Three motors in a robot arm each hang from a side plate on two threaded posts, with the belt running in the gap. One common part must join motor and posts in all three places. Datum: the motor's axis, x along the link.

- Motor: NEMA 17, 42.3 mm square, pilot 22 mm across and 2 mm high, M3 threads on a 31 mm square, 4.5 mm deep.
- Screws to the motor: M3 × 8.
- The posts have M3 studs 4 mm long. To miss the belts they stand at (±14, 0) on one motor and at (5, ±14) on the second. On the third they stand at (−14, 0) and (−5, 14).
- Nothing may stand out past the motor's square, or touch the motor through the stud holes.
- The strongest motor pulls its belt with 88 N.
- 1,500 a year.

One plate can serve all three places if it holds four post threads, at (±14, 0) and (5, ±14). Turned by 180°, it also gives the third motor's pair.

The plate is laser-cut from 5 mm S235, 42 mm square with 5 mm corners, so it stays within the motor's square. The thickness takes the whole 4 mm stud without letting it reach the motor. It also leaves 3 mm of an M3 × 8 screw in the motor's 4.5 mm thread.

Steel gives the M3 threads a strong wall; only 1.45 mm remains between the nearest ones and the pilot hole. It weighs about 50 g, some 33 g more than aluminium would. The pilot hole is reamed to 22.1 mm, so the motor is centred by its pilot, and the four 3.4 mm screw holes only clamp. The plate is blackened against rust.

The part in CadQuery (millimetres):

```python
"""Motor mount."""

import cadquery as cq


def square_of(side):
    return [(x, y) for x in (-side / 2, side / 2) for y in (-side / 2, side / 2)]


CLEAR = {2: 2.2, 3: 3.4, 4: 4.5, 5: 5.5, 6: 6.6}  # clearance holes
LEAD_IN = 0.3
NEMA17_SCREWS = 31
NEMA17_PILOT = 22
MOUNT = 42
MOUNT_T = 5
MOUNT_R = 5
POSTS = [(-14, 0), (14, 0)]
FAR_POSTS = [(5, -14), (5, 14)]  # clear of the elbow belt


def plate(outline, plain, tapped, seat, thickness):
    """A flat piece; its seat, the pilot hole, has a lead-in on the face that the motor comes from, z = 0."""
    piece = cq.Workplane("XY").placeSketch(outline).extrude(thickness)
    for points, d in (plain, tapped):
        piece = piece.faces(">Z").workplane(origin=(0, 0, 0)).pushPoints(points).hole(d)
    return (
        piece.faces("<Z")
        .workplane(origin=(0, 0, 0))
        .cskHole(seat, seat + 2 * LEAD_IN, 90)
    )


outline = cq.Sketch().rect(MOUNT, MOUNT).vertices().fillet(MOUNT_R)

# NEMA 17 face
result = plate(
    outline,
    plain=(square_of(NEMA17_SCREWS), CLEAR[3]),
    tapped=(POSTS + FAR_POSTS, 3),
    seat=NEMA17_PILOT + 0.1,
    thickness=MOUNT_T,
)
```
